The moving rear part of a model glider's fin, 12,000 a year. Datum is the elevator's hinge line at mid-span. The rudder's own hinge line passes 9 mm aft and 1 mm above it and leans aft by 18 degrees; two hinges sit 27 and 144 mm up that line. The fin ahead is about 10 mm thick low down and 7 mm near the top, which lies 179 mm above the datum. The rudder swings 25 degrees each way. A bridge joining the elevator's halves, 8 mm thick, reaches 9 mm aft of the datum and swings 20 degrees. A control lever and its backing plate, each 14 x 13 mm, clamp the rudder 18 mm below the datum, 4.4 mm apart, and pass a rod force of 12.3 N. Weight here costs balance.

Every gram this far aft has to be balanced in the nose, so the rudder is solid bead foam at 35 g a litre, steamed in a mould parted on its chord.

The outline carries on from the fin. The chord behind the hinge is about 65 mm low down and 34 mm near the top, and the trailing edge is 3 mm thick. The nose is bevelled by 28 degrees on both sides, a little more than the swing, and stands 0.5 mm behind the hinge line.

A notch from 7.5 mm below the datum to 9 mm above it lets the elevator's bridge swing through. It ends 13 mm aft of the datum, which takes at most 6 mm off the rudder's nose. Slits that end 11.8 mm behind the hinge line take the hinge leaves, formed by blades in the mould so nobody cuts them by hand.

At the lever, flat seats leave 4.9 mm of foam. The clamped plates squeeze it to 4.4 mm, which keeps them from working loose.

CAD program (CadQuery, mm):

```python
"""Rudder. x runs to port, y aft and z up, from the whole glider's origin: the brief's datum lies at x 0, y 1017, z 62."""

import math
import cadquery as cq

SIDES = (1, -1)  # port, starboard
EDGE = 3
TAILPLANE_Z = 62
FIN = [(30, 876, 1092, 14), (62, 894, 1091, 14), (98, 917, 1089, 13), (147, 952, 1093, 11.5), (204, 990, 1106, 9.5), (220, 1002, 1112, 8.5),
       (231, 1020, 1116, 7.5), (237, 1045, 1118, 6), (240, 1075, 1118, 4.5), (241, 1094, 1115, 3.5)]  # z, leading edge, trailing edge, thickness
BRIDGE = 9
ELEVATOR_Y = 1017
RUDDER = ((1026, 63), (1084, 240))  # its hinge line, as y, z
RUDDER_HORN_Z, RUDDER_HORN_TURN = 44, 13
HINGE_GAP = 0.5
BEVEL = 28
HINGE_AT = (27, 144)  # along the hinge line
LEAF_T = 1
LEAF_W = 10
LEAF_L = 11
KNUCKLE_D = 2.8
SLIT_ROOM = 0.8  # beyond a leaf's end, for the glue and the stub of its gate
SQUEEZE = 0.25  # how far horn, backplate and fin are drawn into the foam that they clamp
PAD_T = 4.4
HORN_BASE = (14, 4.5, 17.5, 1.4)
HORN_SCREWS = [(x, y) for x in (-4.4, 4.4) for y in (7.2, 14.8)]
BACKPLATE_SLEEVE = 3.6


def blend(rows, s):
    """The row at s, on smooth curves through the given rows that never overshoot them."""
    k = min(max(sum(r[0] <= s for r in rows) - 1, 0), len(rows) - 2)
    rate = lambda j, i: (rows[j + 1][i] - rows[j][i]) / (rows[j + 1][0] - rows[j][0])

    def slope(j, i):
        p, q = rate(max(j - 1, 0), i), rate(min(j, len(rows) - 2), i)
        return 2 * p * q / (p + q) if p * q > 0 else 0

    h = rows[k + 1][0] - rows[k][0]
    t = (s - rows[k][0]) / h
    return (s, *((1 + 2 * t) * (1 - t) ** 2 * rows[k][i] + t * (1 - t) ** 2 * h * slope(k, i) + t * t * (3 - 2 * t) * rows[k + 1][i]
                 + t * t * (t - 1) * h * slope(k + 1, i) for i in range(1, len(rows[0]))))


def aerofoil(lead, trail, thick, edge=EDGE, count=10):
    """Points of a section as (chordwise, sideways), from the trailing edge over one side and back along the other."""
    edge = min(edge, 0.6 * thick)

    def point(a):
        u = 1 - math.cos(a)
        half = 5 * (thick - 0.3 * edge) * (0.2969 * u ** 0.5 - 0.126 * u - 0.3516 * u ** 2 + 0.2843 * u ** 3 - 0.1036 * u ** 4) + u * edge / 2
        return lead + (trail - lead) * u, math.copysign(half, a)

    return [point(math.pi / 2 * k / count) for k in range(count, -count - 1, -1)]


def foil_wire(points):
    points = [cq.Vector(*p) for p in points]
    curve = cq.Edge.makeSpline(points, parameters=list(range(len(points))))
    return cq.Wire.assembleEdges([curve, cq.Edge.makeLine(points[-1], points[0])])


def fin_skin():
    rows = [blend(FIN, z) for z in (30, 62, 98, 135, 170, 195, 212, 223, 230, 235, 238, 240, 241)]
    return cq.Solid.makeLoft([foil_wire([(x, y, z) for y, x in aerofoil(a, b, t)]) for z, a, b, t in rows])


# x along the hinge line, y aft
HINGE = cq.Plane(
    origin=(0, *RUDDER[0]),
    xDir=(0, RUDDER[1][0] - RUDDER[0][0], RUDDER[1][1] - RUDDER[0][1]),
    normal=(-1, 0, 0),
)
HORN = (
    cq.Workplane(HINGE)
    .transformed(
        rotate=(0, 0, -RUDDER_HORN_TURN),
        offset=((RUDDER_HORN_Z - RUDDER[0][1]) / HINGE.xDir.z, 0, 0),
    )
    .plane
)


def flap(x0, x1):
    """The room of a control surface, with its bevelled nose."""
    back = HINGE_GAP + 19 * math.tan(math.radians(BEVEL))
    return (
        cq.Workplane(cq.Plane(HINGE.origin, HINGE.yDir, HINGE.xDir))
        .workplane(offset=x0)
        .polyline([(back, 20), (HINGE_GAP, 1), (HINGE_GAP, -1), (back, -20), (140, -20), (140, 20)])
        .close()
        .extrude(x1 - x0)
    )


def slits():
    """The slits for the surface's hinge leaves."""
    return (
        cq.Workplane(HINGE)
        .pushPoints([(x, 0) for x in HINGE_AT])
        .box(LEAF_W + 0.2, LEAF_L + SLIT_ROOM, LEAF_T + 0.1, centered=(True, False, True))
    )


def notches():
    return (
        cq.Workplane(HINGE)
        .pushPoints([(x, -1) for x in HINGE_AT])
        .box(LEAF_W + 2, KNUCKLE_D / 2 + 1.8, 24, centered=(True, False, True))
    )


def horn_seat(draft=3):
    """Flat seats for horn and backplate, and the holes between them."""
    half, _, end, _ = HORN_BASE
    floor = PAD_T / 2 + SQUEEZE
    depth = 12 - floor
    wide = depth * math.tan(math.radians(draft))
    width, length = half + 0.4, end + 4.2
    cuts = (
        cq.Workplane(HORN)
        .pushPoints(HORN_SCREWS)
        .circle(BACKPLATE_SLEEVE / 2 + 0.05)
        .extrude(4, both=True)
    )
    for k in SIDES:
        seat = (
            cq.Workplane(HORN)
            .workplane(offset=k * floor)
            .center(0, length / 2 - 4)
            .rect(width, length)
            .workplane(offset=k * depth)
            .rect(width + 2 * wide, length + 2 * wide)
            .loft(ruled=True)
        )
        cuts = cuts.union(seat)
    return cuts


tail_room = (
    cq.Workplane("YZ")
    .polyline([(1000, 20), (1000, 31), (1060, 34), (1082, 38), (1094, 50), (1100, 20)])
    .close()
    .extrude(12, both=True)
)
bridge_room = (
    cq.Workplane("XY", origin=(0, 1000, TAILPLANE_Z - 7.5))
    .box(24, ELEVATOR_Y + BRIDGE + 4 - 1000, 16.5, centered=(True, False, False))
)

result = (
    cq.Workplane(obj=fin_skin())
    .intersect(flap(-60, 220))
    .cut(tail_room)
    .cut(bridge_room)
    .cut(notches())
    .cut(slits())
    .cut(horn_seat())
)
```
